Inside the oil tank of a lubrication pump, a tube must carry oil from a tee to the outlet fitting in the lid. Measure from the tee's centre: x right, y back, z up. The tee's branch is level and points 70.6° from x towards y; the tube's end stops 2 mm from the centre. The outlet fitting faces down at x = 14, y = 98, and there the tube's end stops at z = 61.5. Both are ports for 4 mm tube, 12.5 mm deep, with a ferrule and a nut 12 mm long. Each nut must slide back clear of its port on the tube. The pump stands beyond x = -4 and the tank's wall beyond x = 24. The oil flows at about 0.5 L/min and 2.0 MPa, but can reach 3.4 MPa if the relief valve's screw is turned fully in. Plan for 3,000 tubes a year.

The branch points at 70.6°, but the outlet lies at 81.9° and higher up, facing down. The two port axes never meet, so one bend cannot join them. The tube therefore has two: about 27° level with the tee, then 78° up into the fitting. Between them it rises 10 mm.

Soft copper suits this, because it bends cold and the ferrules bite into it. Both bends have a radius of 8 mm, two tube diameters.

The straight ends are about 50 mm long at the tee and 45 mm at the fitting. With 12.5 mm of each in its port, at least 32 mm stays free, enough for a 12 mm nut to slide right out.

A 0.5 mm wall leaves a 3 mm bore. At 3.4 MPa the hoop stress is 3.4 x 3 ÷ (2 x 0.5) = 10.2 MPa, which is low for copper. The oil moves at 8.3 mL/s ÷ 7.07 mm² = 1.2 m/s.

CAD program (OpenSCAD, mm):

```openscad
// Outlet tube.

$fn = 96;

LID_T = 3;
LID_Z = 192;
DECK = LID_Z + LID_T;
TUBE_D = 4;
TUBE_WALL = 0.5;
TUBE_BEND = 8;
TUBE_IN = 12.5;
ADAPTOR_SHANK = 17;
GAUGE_AT = [146, -53];
OUTLET_AT = [160, 45];
KNEE_AT = [164, -2];
TEE_Z = 129;
TEE_ARM = 14.5;
OUTLET_RISE = 10;
TEE_STOP = TEE_ARM - TUBE_IN;
ADAPTOR_STOP = DECK - ADAPTOR_SHANK + TUBE_IN - TEE_Z;
TO_KNEE = concat(KNEE_AT - GAUGE_AT, 0);
TO_OUTLET = concat(OUTLET_AT - GAUGE_AT, 0);
OUTLET_PATH = [
    unit(TO_KNEE) * TEE_STOP,
    TO_KNEE,
    TO_OUTLET + [0, 0, OUTLET_RISE],
    TO_OUTLET + [0, 0, ADAPTOR_STOP]
];

function unit(v) = v / norm(v);

// v turned by angle a about the unit axis k
function turn(v, k, a) =
    v * cos(a) + cross(k, v) * sin(a) + k * (k * v) * (1 - cos(a));

// Stations [centre, tangent, side] round the corner p, from direction d to e
function bend(p, d, e, side) =
    let (
        k = unit(cross(d, e)),
        angle = acos(d * e),
        n = cross(k, d),
        centre = p - d * TUBE_BEND * tan(angle / 2) + n * TUBE_BEND,
        steps = ceil($fn * angle / 360)
    )
    [for (i = [0 : steps])
        let (a = angle * i / steps)
        [centre - turn(n, k, a) * TUBE_BEND, turn(d, k, a), turn(side, k, a)]];

// Circle of radius r square to the path at station s
function ring(s, r) =
    let (v = cross(s[1], s[2]))
    [for (j = [0 : $fn - 1])
        let (a = 360 * j / $fn)
        s[0] + r * (s[2] * cos(a) + v * sin(a))];

module pipe(path) {
    d = [for (i = [0 : 2]) unit(path[i + 1] - path[i])];
    side = unit(cross(d[0], d[1]));
    knee = bend(path[1], d[0], d[1], side);
    rise = bend(path[2], d[1], d[2], side);
    end_side = rise[len(rise) - 1][2];
    stations = concat(
        [[path[0], d[0], side]],
        knee,
        rise,
        [[path[3], d[2], end_side]]
    );
    last = len(stations) - 1;

    // Up the outside, then back down the bore
    rings = concat(
        [for (i = [0 : last]) ring(stations[i], TUBE_D / 2)],
        [for (i = [last : -1 : 0]) ring(stations[i], TUBE_D / 2 - TUBE_WALL)]
    );
    rows = len(rings);

    polyhedron(
        points = [for (r = rings) each r],
        faces = [for (i = [0 : rows - 1], j = [0 : $fn - 1])
            let (i2 = (i + 1) % rows, j2 = (j + 1) % $fn)
            [i * $fn + j, i2 * $fn + j, i2 * $fn + j2, i * $fn + j2]],
        convexity = 6
    );
}

pipe(OUTLET_PATH);
```
